One shaft joins a sealed motor to a propeller in pool water. It turns at 2,600 rpm with 0.1 N m, 0.15 at peak.

All heights are from the motor's mounting face. Two bearings, 10 × 22 × 6 mm, sit at 4 to 10 and 49 to 55 mm; a spring pushes the lower one up with 40 N, and the upper one locates the shaft. The rotor, 12 mm bore, is glued on from 18 to 38 mm. A twin-lip rubber seal for an 8 mm shaft sits at 57 to 64 mm, with water above it. The propeller's hub, from 74 to 92.3 mm, has a 7 mm bore with flats 5.5 mm apart, and is held by a 1 mm washer and an M5 lock nut 6.2 mm high. The shaft enters the motor from below, and the seal is pushed on from the propeller end. Nothing may stand above 110 mm. 4,000 a year.

Because the seal runs directly on the shaft in chlorinated water, the shaft is 316, turned and milled, then ground where bearings, rotor and seal sit. Untreated, the seal's track would be too soft: 316 has about 200 HV, and a rubber lip wants 45 HRC, about 450 HV, or it wears a groove and lets water into the motor. The ground shaft is therefore also carburised at low temperature, which keeps it stainless, to about 1,000 HV in a case at least 0.02 mm deep. This comes last, because grinding would take the case off again.

Assembly order sets the shape: from the rotor upward each step is thinner than the last, 12, 10, 8, 7 and 5 mm. The upper bearing and the seal therefore never scrape over a surface that matters. A 2 mm cone from 8 to 7 mm opens the seal's lips gently.

The 12 mm body ends at 10 and 49 mm, and its shoulders bear on the inner rings, so the spring's 40 N goes through the shaft into the locating bearing.

Two flats start at 72 mm. Their narrow steps carry the hub through a stainless washer, and the M5 stud begins 1.5 mm below the hub's top so that the nut clamps the propeller and not the shaft. Without the washer, the steps would be too small for the hub: they are 0.75 mm deep and total 4.4 mm², so only 0.5 N m beyond the nut's own drag, about 500 N, would put over 110 MPa on the hub, and its glass-filled polypropylene would give way. The propeller's designer is therefore asked to add the washer, 12 mm across and 2 mm thick, its hole 7.1 mm with flats 5.6 mm apart. It fills the room from 72 to 74 mm and must not be left out, or the hub sinks by 2 mm and the nut clamps the shaft. It rests only on the two steps, and if 1 mm thick it would bend; at 2 mm it sees about 130 MPa at that same torque, which is then the nut's limit. The hub sees about 7 MPa on this washer and 15 MPa under the nut's, which is 10 mm across. Even a round of only 5.5 mm would see just 5 MPa at 0.15 N m.

CAD program (build123d, mm):

```python
"""Turbine shaft."""

from build123d import *

DRAFT = 0.6
ROTOR_BORE = 12
BEARING_BORE = 10
BEARING_W = 6
BEARINGS_Z = (4, 49)
SEAL_BORE = 8  # the shaft is carburised after grinding, so that the seal's lips wear no groove here
CAN_TOP = 64
PROP_Z = (74, 92.3)
PROP_BORE = 7
PROP_FLATS = 5.5
HUB_WASHER_T = 2  # stainless washer between the flats' steps and the propeller's hub
SHAFT_TOP = 102


def figure(corners):
    """A sketch through corners (x, y); a third number rounds that corner."""
    if sum(a[0] * b[1] - a[1] * b[0] for a, b in zip(corners, [*corners[1:], corners[0]])) < 0:
        corners = corners[::-1]
    with BuildSketch() as sketch:
        Polygon(*[c[:2] for c in corners], align=None)
        for x, y, radius in (c for c in corners if len(c) > 2):
            fillet(sketch.vertices().sort_by_distance((x, y, 0))[0], radius)
    return sketch.sketch


def oblong(length, width, radius=0, at=(0, 0)):
    """A sketch of a rectangle, with round corners if it has a radius."""
    with BuildSketch() as sketch:
        with Locations(at):
            if 2 * radius >= width:
                SlotOverall(length, width)
            elif radius:
                RectangleRounded(length, width, radius)
            else:
                Rectangle(length, width)
    return sketch.sketch


def prism(sketch, z0, z1, draft=DRAFT, on=Plane.XY):
    """The sketch at z0, drawn out to z1 and narrowing by the draft on the way."""
    face = sketch.face()
    face = face if face.normal_at().Z * (z1 - z0) > 0 else -face
    with BuildPart() as part:
        extrude(on.offset(z0) * face, amount=abs(z1 - z0), taper=draft)
    return part.part


def turned(corners, at=(0, 0), on=Plane.XY):
    """A round solid from the corners (radius, z) of its half section."""
    with BuildPart() as part:
        revolve(Plane.XZ * figure(corners), axis=Axis.Z)
    return on * Pos(*at) * part.part


def flats(width, z0, z1):
    """What two flats take from a shaft."""
    return [prism(oblong(8, 30, at=(side * (width / 2 + 4), 0)), z0, z1, 0) for side in (-1, 1)]


SHAFT_SHOULDER, SEAL_TRACK = PROP_Z[1] - 1.5, (BEARINGS_Z[1] + BEARING_W + 0.5, CAN_TOP + 3)


def turbine_shaft_profile():
    """From the lower bearing up to the M5 stud. The journals are ground to k5; from the rotor upward each step is thinner than the last, so that neither the upper bearing nor the seal is drawn over what would scar it."""
    r, body, low, high = BEARING_BORE / 2 + 0.003, ROTOR_BORE / 2 - 0.015, BEARINGS_Z[0] + BEARING_W, BEARINGS_Z[1]
    track, seat, (step, cone) = SEAL_BORE / 2, PROP_BORE / 2, SEAL_TRACK
    return [(r - 0.5, BEARINGS_Z[0]), (r, BEARINGS_Z[0] + 0.5), (r, low), (body, low), (body, high - 0.4), (body - 0.4, high), (r, high), (r, step - 0.5), (r - 0.5, step),
            (track, step), (track, cone), (seat, cone + 2), (seat, SHAFT_SHOULDER - 0.4), (seat - 0.4, SHAFT_SHOULDER), (2.5, SHAFT_SHOULDER), (2.5, SHAFT_TOP - 0.6), (1.9, SHAFT_TOP)]


with BuildPart() as part:
    add(turned([(0, BEARINGS_Z[0]), *turbine_shaft_profile(), (0, SHAFT_TOP)]))
    add(flats(PROP_FLATS, PROP_Z[0] - HUB_WASHER_T, SHAFT_SHOULDER), mode=Mode.SUBTRACT)

result = part.part
```
